Three identical supports hold a centrifuge's vacuum chamber above its base plate, two of them parallel and the third across them, which makes 3,000 a year. Measured from the base's top face and the support's lower pair of screws, the chamber's underside is 98.5 mm up; the lower pair are M4, 90 mm apart, and come up through the base; the upper pair are M4 in the chamber, also 90 mm apart, in a row 24 mm to one side (inwards on the parallel pair), and are driven from below before the base is fitted. On the parallel pair the base's upturned edge stands about 24 mm outside the lower row, the chamber reaches 100 °C, and the load is at most the instrument's whole weight of 200 N, with a 50 N sideways push 220 mm above the base when a rotor is set down.

The leg is a Z of 2 mm galvanised steel, laser cut and bent twice. The top flange turns to one side under the chamber and the foot to the other. This leaves the space below the upper screws open, so a screwdriver reaches them straight from below. With both flanges turned the same way, the foot would cover them.

Each row of screws lies 12 mm from the middle of the upright sheet, and this offset bends the flanges. If the whole weight came on one leg, the stress would be 200 × 12 / (110 × 2² / 6) = 33 MPa, which is low for steel.

The upright is 110 mm wide, which takes the 90 mm screw spacing. It is stiff along its width but bends more easily across it. The leg standing crosswise therefore takes the sideways push that the parallel pair resist least.

The foot has 5.4 mm holes for pressed-in M4 nuts, so no loose nut has to be held inside the cabinet. The top flange has plain 4.5 mm holes, as the chamber itself is threaded.

The model, in FreeCAD:

```python
"""Leg, one of the parallel pair. z = 0 is the bench, 21.5 below the base's top face; x = 0 is the chamber's axis, 146 inward of the lower screws."""

import math

import FreeCAD as App
import Part
from FreeCAD import Vector

T = 1.5  # the base's sheet
BOTTOM = 20
FLOOR = BOTTOM + T
UNDER = 120
STAND_T = 2  # the leg's sheet; each bend's inner radius is one thickness
LEG_X = 134
LEG_TOP, LEG_FOOT = 122, 146
LEG_SCREWS = [(LEG_TOP, y) for y in (-45, 45)]
LEG_FEET = [(LEG_FOOT, y) for y in (-45, 45)]
WIDTH = 110


def point(x, z):
    """A point of the profile, on the leg's -y side."""
    return Vector(x, -WIDTH / 2, z)


t, low, high = STAND_T, FLOOR + 2 * STAND_T, UNDER - 2 * STAND_T
left, right = LEG_X - t / 2, LEG_X + t / 2
top_x, foot_x = left - t, right + t  # the bends' axes
top_end, foot_end = top_x - 16, foot_x + 18
inner, outer = t * math.sqrt(0.5), 2 * t * math.sqrt(0.5)  # to the middle of each arc

profile = Part.Wire([
    Part.makeLine(point(top_end, UNDER), point(top_x, UNDER)),
    Part.Arc(point(top_x, UNDER), point(top_x + outer, high + outer), point(right, high)).toShape(),
    Part.makeLine(point(right, high), point(right, low)),
    Part.Arc(point(right, low), point(foot_x - inner, low - inner), point(foot_x, low - t)).toShape(),
    Part.makeLine(point(foot_x, low - t), point(foot_end, low - t)),
    Part.makeLine(point(foot_end, low - t), point(foot_end, FLOOR)),
    Part.makeLine(point(foot_end, FLOOR), point(foot_x, FLOOR)),
    Part.Arc(point(foot_x, FLOOR), point(foot_x - outer, low - outer), point(left, low)).toShape(),
    Part.makeLine(point(left, low), point(left, high)),
    Part.Arc(point(left, high), point(top_x + inner, high + inner), point(top_x, high + t)).toShape(),
    Part.makeLine(point(top_x, high + t), point(top_end, high + t)),
    Part.makeLine(point(top_end, high + t), point(top_end, UNDER)),
])
leg = Part.Face(profile).extrude(Vector(0, WIDTH, 0))

holes = [Part.makeCylinder(2.25, 4 * t, Vector(x, y, UNDER - 2 * t)) for x, y in LEG_SCREWS]
holes += [Part.makeCylinder(2.7, 4 * t, Vector(x, y, FLOOR - 2 * t)) for x, y in LEG_FEET]
leg = leg.cut(holes)

result = leg
Part.show(result)
```
